This slide moves a shaver's two mains pins (6.3 x 1.5 mm, 12.7 mm apart) 16.5 mm out of the base and bears 40 N when they are pushed into a 220 V socket; 300,000 are needed a year. From the thumb knob's centre with the plug in (y toward the base, z from mid-thickness toward the front), it runs on a floor at z = -9 between rails 12.6 mm apart and under the rim, at z = -7.9, of a channel that narrows from 9.3 mm over its walls at z = 2 to 9.05 mm at the rim, while the motor's flat lies at z = -7.5 from y = -9.5 toward the head, and a foam pad starts at y = -23. The knob's collar, 6.4 x 6 mm with its top at z = -6, must rise 1.1 mm against a 2.6 mm spring, contacts rub on the pins' front edges at z = 3.15 even over the slide itself, and the knob's slot in the floor, from y = -3.1 to 19.6, must be closed while the plug is out.

Live pins and a 40 N push call for a stiff, flame-retardant insulator, so the carrier is moulded round the pins in PBT-GF30 V0. Each pin is buried for 8 mm, with 1.6 mm of plastic behind its end. At 20 N a pin, that end bears 20 / (1.5 x 5.15) = 2.6 MPa. Plastic also fills a 2 mm hole through each pin and keys it against pulling.

The plastic stops at z = 2, which leaves the pins' front edges bare for the contacts. Two towers hold the pins and straddle the channel with just under 0.2 mm at each side.

An arch between them houses the knob and stops it after 1.1 mm; a small peg centres the spring.

A 1 mm thick tongue reaches to y = -20.8. With the plug out it covers the slot and 1.2 mm beyond. With the plug in it lies 0.5 mm under the motor, and its tip is ramped so that it cannot catch there.

The model, in CadQuery:

```python
"""Plug carrier. Moulded round the blades, whose upper edges stay bare for the wipers. It straddles the frame's channel"""

import cadquery as cq

BOTH = (1, -1)
DRAFT = 0.6
PLAY = 0.1
GAP = 0.2
RIB = 1.2
THICK = 24
LENGTH = 87.5
TOP = THICK / 2
LOCK_D = 2.6
PRONG_W, PRONG_T, PRONG_PITCH, PRONG_OUT, PRONG_SUNK, PRONG_ROOT, PRONG_BARE = 6.3, 1.5, 12.7, 16, 0.5, -3.2, 2
PLUG_Y = 63.5
PLUG_X = 6
PLUG_L = 9.6
PLUG_Z = 3 - TOP
SHUTTER_T = 1
KNOB_L = 6
KNOB_PRESS = 1.1
COLLAR_W = 6.4
COLLAR_TOP = -6
KNOB_ROOF = COLLAR_TOP + KNOB_PRESS
SHUTTER_Z = PLUG_Z + SHUTTER_T
CHANNEL_X = 4.7
GATE_ROOM = COLLAR_W + 1.2, 2  # notches beside the knob's collar clear its gate's vestige, either way round
PRONGS = [(s * PRONG_PITCH - PRONG_T) / 2 for s in BOTH]


def block(x, y, width, length, z0, z1, draft=0):
    """Extrudes a rectangle at (x, y) from z0 to z1; it narrows by draft on the way."""
    plane = cq.Plane(origin=(x, y, z0), xDir=(1, 0, 0), normal=(0, 0, z1 - z0))
    return cq.Workplane(plane).rect(width, length).extrude(abs(z1 - z0), taper=draft)


def make_plug_blade():
    """6.3 x 1.5 to GB 1002"""
    return (
        cq.Workplane("YZ", origin=(0, PRONG_ROOT, 0))
        .box(LENGTH - PRONG_SUNK - PLUG_Y - PRONG_ROOT, PRONG_W, PRONG_T, centered=(False, True, False))
        .edges("|X and <Y").fillet(0.8)
        .edges("|X and >Y").fillet(2.5)
        .cut(cq.Workplane("YZ").circle(1).extrude(PRONG_T))  # the carrier's plastic keys through it
    )


parting, tip = -PRONG_W / 2, -PLUG_L / 2 - PRONG_OUT
carrier = block(0, 0, 2 * PLUG_X, PLUG_L, parting, PLUG_Z, DRAFT)
for s in BOTH:
    for z, draft in ((PRONG_BARE, DRAFT), (parting - RIB, 0)):
        carrier = carrier.union(block(s * PRONG_PITCH / 2, 0, PRONG_T + 2 * RIB, PLUG_L, parting, z, draft))
carrier = carrier.cut(block(0, 0, 2 * (CHANNEL_X + PLAY), 2 * PLUG_L, PRONG_BARE, SHUTTER_Z, DRAFT))
carrier = carrier.union(block(0, 0, COLLAR_W, PLUG_L - GAP, SHUTTER_Z, KNOB_ROOF + RIB, DRAFT))  # arch over the knob

# shutter: it closes the knob's slot while the plug is out; its tip is ramped to pass the motor
shutter = (
    cq.Workplane("YZ")
    .polyline([(0, SHUTTER_Z), (tip + 1.5, SHUTTER_Z), (tip, PLUG_Z + SHUTTER_T / 2), (tip, PLUG_Z), (0, PLUG_Z)])
    .close()
    .extrude(CHANNEL_X - PLAY, both=True)
)
carrier = (
    carrier.union(shutter)
    .cut(block(0, 0, COLLAR_W + 0.3, KNOB_L + 0.3, PLUG_Z, KNOB_ROOF, DRAFT))
    .cut(block(0, 0, *GATE_ROOM, PLUG_Z, SHUTTER_Z, DRAFT))
    .union(cq.Workplane("XY", origin=(0, 0, KNOB_ROOF)).circle((LOCK_D - 0.8) / 2).extrude(-0.8))
)
for x in PRONGS:
    carrier = carrier.cut(make_plug_blade().translate((x, 0, 0)))

result = carrier
```
